- Houses the 89 V fuses and contactors for two battery packs in a small multicopter. 200 a year.
- Origin: middle of the base; y points up the slope on which it is mounted.
- Inside, each on two M4 screws from below, 30 mm apart lengthwise (14 for the block): two fuses, 80 along y and 22 wide, at x ±82; two contactors, 52 x 44, at x ±40, y 25.5; a terminal block, 52 x 22, at y -22. All reach 55 mm high with their studs.
- Bought seals need these holes. Lower wall, 45 mm up: 16 mm at x ±24 and ±76. Upper wall: 30 mm at x ±18 and 12 mm at ±68, both 45 up; 12 mm at ±40, 20 up.
- The sheet below has 4.5 mm holes at x ±50, y -42 and -14, for 4.2 mm tapping screws.
- A flat lid closes on a 2 mm rubber gasket. Showers and condensation; one box may lean past upright.

Many holes, posts and countersinks at 200 a year favour printing in PA12 powder: no tool, and the nylon insulates. Plain PA12 goes on burning once lit, though, and 300 A fuses sit inside: the box is printed in a flame-retardant PA12, UL 94 V-0 at 2.5 mm, the thickness of its walls. It costs more than the plain powder.

The box is 200 x 120 x 68 mm, which keeps the lid more than 10 mm clear of the studs. Walls are 2.5 mm. The floor is 3, because the countersunk M4 heads sink about 2.5 into it. The holes for these screws are 4.5: at 4.0, the screw's own size, they would have no play, and they print tighter still.

At the top the wall widens to a 6 mm rim for the gasket. Six posts take the lid's tapping screws, one in each corner and one midway along each long side, and a 7 mm collar on each stands 1.2 above the rim. The lid stops there, so at the posts the 2 mm gasket is squeezed by 0.8, however hard the screws are turned.

Between the posts the lid's stiffness decides. Solid rubber asks about 3.5 N per mm of rim for a squeeze of only 0.3, and a flat 4 mm ABS lid, held only at corners 188 mm apart, bows 0.3 under less than 0.1. Hence the two middle posts, and a gasket of soft closed-cell sponge, at most 35 kPa when squeezed by a quarter. It asks about 0.3 N per mm for the 0.8. Between posts at most 108 mm apart the lid gives way by about 0.5, which leaves 0.3 of squeeze. Collars 1.7 high would leave only about 0.1, and a printed rim can warp by that much.

The middle posts, at x 0, y ±54, reach only 11 mm down from the rim's top, to clear the 30 mm holes. The lid's designer is asked for two 4.6 mm holes over them and two more screws; the gasket's designer for the sponge, and for two 7.4 mm holes there, each in an 11 mm round as at the corners.

Four feet, 12 mm across and 14 high, give the screws from below their thread. Four 2.5 mm drains pierce the lower wall, two near the floor and two near the lid, so water leaves whichever way the box leans.

The part in CadQuery (millimetres):

```python
"""Power box, printed in flame-retardant PA12, UL 94 V-0 at 2.5 mm."""

import cadquery as cq

CABLE_PORT = 30
PILOT = 3.3
CORE_PORT = 16
CORE_PORT_XS = (76, 24)
BOX = (200, 120, 68)
BOX_WALL = 2.5
BOX_FLOOR = 3
BOX_RIM = 6
BOX_FEET, BOX_POSTS = [(x, y) for x in (-50, 50) for y in (-42, -14)], [(x, y) for x in (-94, 94) for y in (-54, 54)]
MID_POSTS, MID_POST_H = [(0, -54), (0, 54)], 11  # they end above the motor grommets
LID_STOP = (7, 1.2)  # squeezes a 2 mm sponge gasket by 0.8
DRAIN = 2.5
DRAIN_X = 50
FUSE_X = 82
FUSE_STUD = 25.5
CONTACTOR_X = 40
MINUS_Y = -22
COIL_Z = 20
CORE_Z = 45
SMALL_PORT = 12
MOTOR_PORT_X = 18
SUPPLY_PORT_X = 68
FUSE_SCREWS = 30
BLOCK_SCREWS = 14
BOTTOM = (True, True, False)


def box_units():
    """Name, place and the pitch of the two fixing screws of each unit in a box. Each pack has a fuse, a contactor and one stud of the minus block."""
    units = [("Fuse", (s * FUSE_X, 0), (0, 1, 0), FUSE_SCREWS) for s in (1, -1)]
    units += [("Contactor", (s * CONTACTOR_X, FUSE_STUD), (1, 0, 0), FUSE_SCREWS) for s in (1, -1)]
    units += [("Minus block", (0, MINUS_Y), (1, 0, 0), BLOCK_SCREWS)]
    return [(name, cq.Plane((x, y, BOX_FLOOR), x_dir, (0, 0, 1)), pitch) for name, (x, y), x_dir, pitch in units]


def box_ports():
    """What seals each hole in the end walls, its diameter, and its place with z outward."""
    ports = [("Core bush", CORE_PORT, x, -1, CORE_Z) for x in CORE_PORT_XS]
    ports += [("Motor grommet", CABLE_PORT, MOTOR_PORT_X, 1, CORE_Z), ("Cable bush", SMALL_PORT, CONTACTOR_X, 1, COIL_Z), ("Box plug", SMALL_PORT, SUPPLY_PORT_X, 1, CORE_Z)]
    return [(name, d, cq.Plane((s * x, end * BOX[1] / 2, z), (1, 0, 0), (0, end, 0))) for name, d, x, end, z in ports for s in (1, -1)]


def rods(points, d, z, length):
    """Upright cylinders from height z."""
    return cq.Workplane("XY", origin=(0, 0, z)).pushPoints(points).circle(d / 2).extrude(length)


cavity = (
    cq.Workplane("XY", origin=(0, 0, BOX_FLOOR))
    .box(BOX[0] - 2 * BOX_WALL, BOX[1] - 2 * BOX_WALL, BOX[2] - 2 * BOX_FLOOR, centered=BOTTOM)
    .edges("|Z")
    .fillet(3.5)
)
rim_opening = cq.Workplane("XY", origin=(0, 0, BOX_FLOOR)).box(BOX[0] - 2 * BOX_RIM, BOX[1] - 2 * BOX_RIM, BOX[2], centered=BOTTOM)

box = (
    cq.Workplane("XY")
    .box(*BOX, centered=BOTTOM)
    .edges("|Z")
    .fillet(6)
    .cut(cavity)
    .cut(rim_opening)
    .union(rods(BOX_POSTS, 11, 0, BOX[2]))
    .union(rods(MID_POSTS, 11, BOX[2] - MID_POST_H, MID_POST_H))
    .union(rods(BOX_POSTS + MID_POSTS, LID_STOP[0], BOX[2] - BOX_FLOOR, BOX_FLOOR + LID_STOP[1]))
    .cut(rods(BOX_POSTS + MID_POSTS, PILOT, BOX[2] + LID_STOP[1], -14))
    .union(rods(BOX_FEET, 12, 0, 14))
    .cut(rods(BOX_FEET, PILOT, 0, 14))
)

screws = [place.toWorldCoords((x, 0)) for _, place, pitch in box_units() for x in (-pitch / 2, pitch / 2)]
box = (
    box.faces("<Z")
    .workplane(origin=(0, 0, 0))
    .pushPoints([(p.x, -p.y) for p in screws])  # y is mirrored, seen from below
    .cskHole(4.5, 2.24 * 4, 90, depth=BOX_FLOOR)  # play for the M4 screw
)

for _, d, place in box_ports():
    box = box.cut(cq.Workplane(place).circle(d / 2).extrude(-BOX_WALL))

drains = [(x, z) for x in (-DRAIN_X, DRAIN_X) for z in (BOX_FLOOR + 1.5, BOX[2] - BOX_FLOOR - 1.5)]  # in the lower wall, whichever way the box leans
box = box.cut(cq.Workplane("XZ", origin=(0, -BOX[1] / 2, 0)).pushPoints(drains).circle(DRAIN / 2).extrude(-BOX_WALL))

result = box
```
